Where a switching shaft leaves its gas-filled crank housing, we need a cap that carries the shaft seal and holds the roller bearing's outer ring in place.

Measure from the housing's boss face. The boss is 100 mm across. Its 68 mm bore widens to 70 mm over the outermost 3 mm. Three M6 threads, 15 mm deep, are evenly spaced on an 84 mm circle. The bearing's ring, 68 mm outside, ends 13 mm inside the face. The shaft is 40 mm in diameter and turns through 60°. The bought seal is 40 x 55 x 12 mm. A coupling on the shaft begins 20 mm outside the face.

The housing holds SF6 at 0.6 MPa gauge, and up to 1.2 MPa before the tank's disc bursts. The gas also pushes the shaft outward against the bearing. Outdoors, -20 to +40 °C. Plan for 800 a year.

The cap has to seal twice, on the shaft and in the housing, and hold the bearing. I turn it from aluminium 6061-T6. Spigot, O-ring groove and seal seat are cut in one set-up, so the seal runs true to the bore.

- **Spigot:** it reaches 13 mm in and stops on the bearing's outer ring.
- **O-ring:** the groove floor is 63.2 mm across. In the 68 mm bore that leaves 2.4 mm for a 3 mm cord, a squeeze of 20%. The groove starts 4 mm in, past the bore's taper.
- **Shaft seal:** its 55 mm seat opens toward the gas, so pressure pushes the seal against the outer web. The web's 40.6 mm hole clears the shaft.
- **Screws:** at 1.2 MPa the bore's area gives 1.2 x 3,632 = 4,360 N, or 1,450 N on each of three M6 screws.
- **Flange:** it is 14 mm thick and takes the screw heads in 6 mm counterbores, which leaves 6 mm to the coupling.

The part in CadQuery (millimetres):

```python
"""Seal cap."""

import cadquery as cq

SHAFT_D = 40
BOSS_R = 50
BOSS_X = 90
BEARING_X = 62
SEAL_CAP_T = 14
SEAL_CIRCLE = 42
SEAL_SCREWS = 3
CAP_GROOVE = (-8, -4)
CAP_GROOVE_D = 63.2
SEAL_D = 55
BEARINGS = {"NJ1008": (40, 68, 15, 47), "NJ308": (40, 90, 23, 52), "NJ406": (30, 90, 23, 45)}


def cap_spigot(rim=BOSS_R):
    """The section of a cap's spigot with its O-ring groove, from the tip to the rim of the flange."""
    end, r, groove = BEARING_X + BEARINGS["NJ1008"][2] - BOSS_X, BEARINGS["NJ1008"][1] / 2 - 0.05, CAP_GROOVE_D / 2
    return [(r - 0.5, end), (r, end + 1.5), (r, CAP_GROOVE[0]), (groove, CAP_GROOVE[0]), (groove, CAP_GROOVE[1]), (r, CAP_GROOVE[1]), (r, 0), (rim, 0)]


inside = [(SHAFT_D / 2 + 0.3, SEAL_CAP_T), (SHAFT_D / 2 + 0.3, 0)]

end, bore = cap_spigot()[0][1], SEAL_D / 2
rim = [(BOSS_R, SEAL_CAP_T - 1), (BOSS_R - 1, SEAL_CAP_T)]

piece = (
    cq.Workplane("XZ")
    .polyline([(bore, end + 2), (bore + 1, end), *cap_spigot(), *rim, *inside, (bore, 0)])
    .close()
    .revolve(360, (0, 0), (0, 1))
    .copyWorkplane(cq.Workplane("XY", origin=(0, 0, SEAL_CAP_T)))
    .polarArray(SEAL_CIRCLE, 60, 360, SEAL_SCREWS)
    .cboreHole(6.6, 11, SEAL_CAP_T - 8)
)

result = piece
```
